An upright plate with the electronics of a home battery, about 2 kg in all, hangs between two parallel pocket walls and must come out toward the front, so each wall needs a support for one end of it, 4,000 a year. Measured from the wall and from the plate's back face and mid-height, the support receives two M4 screws from the front, 16.1 mm from the wall and 30 mm above and below the middle. The plate's edge stops 5 mm short of the wall, its lips point backward 73 mm above and below the middle, a circuit board's screws hang 56 mm above the middle on one side, and a 15 g shock in transport acts fore and aft.

Each end of the plate needs a face to screw against and a face to weld to the wall, which makes an angle. It is cut by laser from 1.9 mm DC01 and folded once, with two legs of 26 mm. One leg is spot-welded to the wall. The other stands behind the plate with two 5.4 mm holes for M4 press nuts, because nobody can reach a loose nut there.

The height of 90 mm spreads the shock. Each lug takes 2 x 9.81 x 15 / 2 = 147 N, at 14.2 mm from the welded leg, so 2.1 N·m. On 90 x 1.9²/6 = 54 mm³ that is 39 MPa, modest for this steel. It also ends 11 mm below the circuit board's screws and well inside the plate's lips.

The holes are symmetrical about mid-height, so the same lug, turned over, fits the opposite wall.

The part in CadQuery (millimetres):

```python
"""Plate lug. Angle on a pocket's inner face; it carries one end of the electronics plate."""

import cadquery as cq

RIGHT, LEFT = -1, 1
SIDES = (RIGHT, LEFT)
THIN = 1.52
WALL = 1.9
MEDIUM = 2.28
THICK = 3.04
BEND = {THIN: 2, WALL: 2, MEDIUM: 2.5, THICK: 3.5}
CLINCH = {3: (4.2, 6.3, 1.5), 4: (5.4, 7.9, 2), 6: (8.7, 11, 4)}  # shank, body, height
CLINCH_HOLE = {d: sizes[0] for d, sizes in CLINCH.items()}
WIDTH = 550
SIDE_Y = WIDTH / 2
POCKET_Y = SIDE_Y - 50
POCKET_IN_Y = POCKET_Y - WALL
LUG_LEG, LUG_H = 26, 90
PLATE_SCREWS = (414, 60)

bend_end = BEND[WALL] + WALL

lug = (
    cq.Workplane("XY")
    .moveTo(0, LUG_LEG)
    .lineTo(0, bend_end)
    .tangentArcPoint((bend_end, 0), relative=False)
    .lineTo(LUG_LEG, 0)
    .lineTo(LUG_LEG, WALL)
    .lineTo(bend_end, WALL)
    .tangentArcPoint((WALL, bend_end), relative=False)
    .lineTo(WALL, LUG_LEG)
    .close()
    .extrude(LUG_H / 2, both=True)
)

holes = (
    cq.Workplane("YZ")
    .pushPoints([(POCKET_IN_Y - PLATE_SCREWS[0] / 2, i * PLATE_SCREWS[1] / 2) for i in SIDES])
    .circle(CLINCH_HOLE[4] / 2)
    .extrude(5, both=True)
)

result = lug.cut(holes)
```
